The nut turns an actuator screw's rotation into thrust: 5000 N both ways, 7400 N in a jam. Zero is its rear face; 0 degrees faces the limit switches, whose bodies reach to 14.2 from the axis.

- Steel screw: Tr18x8 (P4), greased, 180 rpm.
- Tube bore: 36, with three splines at 90, 180 and 270 degrees, 5 wide, their tips 15.6 from the axis.
- Plastic slide collar, which takes the torque but must carry no thrust: a 3 mm ring from 14 to 17, open to 28.4 mm diameter between its shoes. Three shoes at 90, 180 and 270 degrees run back to zero, 9.9 wide with inner corners rounded to 2.8, inner faces 12.45 from the axis. So is the inner face of its cam at 0 degrees.
- Hollow rod, 28 outside: end face at 17.1, thread M24x1.5 for 14, then 22 bore. A set screw with a dog 2 across, 1 long, sits 16 from its end at 135 degrees.
- End-stop washer meets the nut at 35.5.

3,000 a year.

Steel sliding under load asks for bronze; phosphor bronze is turned, with both threads cut in one chucking so that rod and screw run true. Over 35.5 mm the thread has about nine turns of 100 mm² each, so 5000 N presses with some 6 MPa.

The body is 34.5 across, inside the 36 bore. Three slots, 10 wide with floors 12.4 from the axis, take the shoes, and a flat at 12.4 clears cam and switches.

The slots run on through a 28 mm step up to 17.1. What remains are four lands that pass through the collar's ring and stand 0.1 beyond it. The rod is tightened on these, bronze to steel, and the collar stays loose.

The M24x1.5 thread runs from 19.5 to 29.5, followed by a 21.8 spigot in the rod's bore. A shallow 2.1 hole in it takes the set screw's dog.

The model, in build123d:

```python
"""Drive nut."""

from math import ceil, dist, radians, tan
from build123d import *

STROKE = 200
DRILL_POINT = 140
SPLINES = (90, 180, 270)
ROD = 28
BEARING, BEARING_AT = (12, 32, 10), 11  # 7201 B
SHOULDER_AT = BEARING_AT + 2 * BEARING[2]
LEAD, STARTS, FLANKS, GROOVE_TIP = 8, 2, 30, 1.45  # Tr18x8 (P4) to ISO 2904
NUT_MINOR = 14
NUT_ROOT = 18.5
THREAD_TO = 301
OVERRUN = 2.5  # from each end of the stroke to its hard stop
NUT_AT, NUT_BODY, COLLAR, ROD_THREAD = 94, 14, 3, (24, 1.5)
NUT_SEAT = NUT_BODY + COLLAR + 0.1  # the rod is tightened on four bronze lands that stand through the collar
NUT_LENGTH = SHOULDER_AT + THREAD_TO - OVERRUN - STROKE - NUT_AT
NUT_STEPS = [(34.5, 0, NUT_BODY, 0.5, 0.5), (ROD, NUT_BODY, NUT_SEAT), (21.8, NUT_SEAT, 19.5),
             (ROD_THREAD[0], 19.5, 29.5, 0, 1.1), (21.8, 29.5, NUT_LENGTH, 0, 0.4)]
NUT_FLAT = 12.4
SHOE_FLOOR = 12.4
SHOE_SLOT = 10
SHOE_ROUND = 2.8
SET_SCREW_Z, SET_SCREW_WAY, SET_SCREW_DOG, DOG_HOLE = 16, 135, (2, 1), 2.1  # the dog's hole is drilled through the tightened rod


def lean(height, angle):
    return height * tan(radians(angle))


def polygon(points, plane=Plane.XY, radius=0):
    area = sum(a[0] * b[1] - a[1] * b[0] for a, b in zip(points, points[1:] + points[:1]))
    with BuildSketch(plane) as sketch:
        Polygon(*(points if area > 0 else points[::-1]), align=None)
        if radius:
            fillet(sketch.vertices(), radius)
    return sketch.sketch


def contour(steps, inside=False):
    """The (diameter, z) corners along a table of steps."""
    points, way = [], 2 if inside else -2
    for d, start, end, *edges in steps:
        first, last = edges or (0, 0)
        for point in ((d + way * first, start), (d, start + abs(first)), (d, end - abs(last)), (d + way * last, end)):
            if not points or dist(point, points[-1]) > 1e-6:
                points.append(point)
    return points


def section(steps, bores=()):
    """The half section of a turned piece."""
    inner = contour(bores, inside=True) or [(0, steps[0][1]), (0, steps[-1][2])]
    return polygon([(d / 2, z) for d, z in contour(steps) + inner[::-1]], Plane.XZ)


def drilled(diameter, depth, mouth=0, thread=None):
    """A drilled hole down from the origin, with its point, a chamfer at the mouth and a thread (diameter, depth)."""
    top = (thread[0] if thread else diameter) / 2
    points = [(0, 0), *([(top + mouth, 0)] if mouth else []), (top, -mouth)]
    points += [(top, -thread[1]), (diameter / 2, -thread[1])] if thread else []
    with BuildPart() as hole:
        revolve(polygon([*points, (diameter / 2, -depth), (0, -depth - lean(diameter / 2, 90 - DRILL_POINT / 2))], Plane.XZ), Axis.Z)
    return hole.part


def thread_groove(root, crest):
    """One turn of a trapezoidal groove, from its root diameter out past its crest."""
    r0, r1 = root / 2, crest / 2 + (0.2 if crest > root else -0.2)
    w0, w1 = GROOVE_TIP / 2, GROOVE_TIP / 2 + lean(abs(r1 - r0), FLANKS / 2)
    with BuildLine() as path:
        Helix(LEAD, LEAD, r0)
    with BuildPart() as groove:
        sweep(polygon([(r0, -w0), (r1, -w1), (r1, w1), (r0, w0)], Plane.XZ), path.line, is_frenet=True)
    return groove.part


def groove_places(start, end):
    pitch = LEAD / STARTS
    return [(0, 0, start + k * pitch) for k in range(-STARTS, ceil((end - start) / pitch) + 1)]


def shoe_slots(play=0):
    with BuildSketch() as sketch:
        for way in SPLINES:
            with Locations(Rot(0, 0, way) * Pos(SHOE_FLOOR + play, 0)):
                RectangleRounded(12, SHOE_SLOT - 2 * play, SHOE_ROUND, align=(Align.MIN, Align.CENTER))
    return sketch.sketch


with BuildPart() as nut:
    revolve(section(NUT_STEPS, [(NUT_MINOR, 0, NUT_LENGTH)]), Axis.Z)
    extrude(shoe_slots(), NUT_SEAT, mode=Mode.SUBTRACT)
    split(bisect_by=Plane.YZ.offset(NUT_FLAT), keep=Keep.BOTTOM)
    with Locations(Rot(0, 0, SET_SCREW_WAY) * Pos(NUT_STEPS[-1][0] / 2, 0, NUT_SEAT + SET_SCREW_Z) * Rot(0, 90, 0)):
        add(drilled(DOG_HOLE, SET_SCREW_DOG[1]), mode=Mode.SUBTRACT)
    with Locations(*groove_places(0, NUT_LENGTH)):
        add(thread_groove(NUT_ROOT, NUT_MINOR), mode=Mode.SUBTRACT)

result = nut.part
```
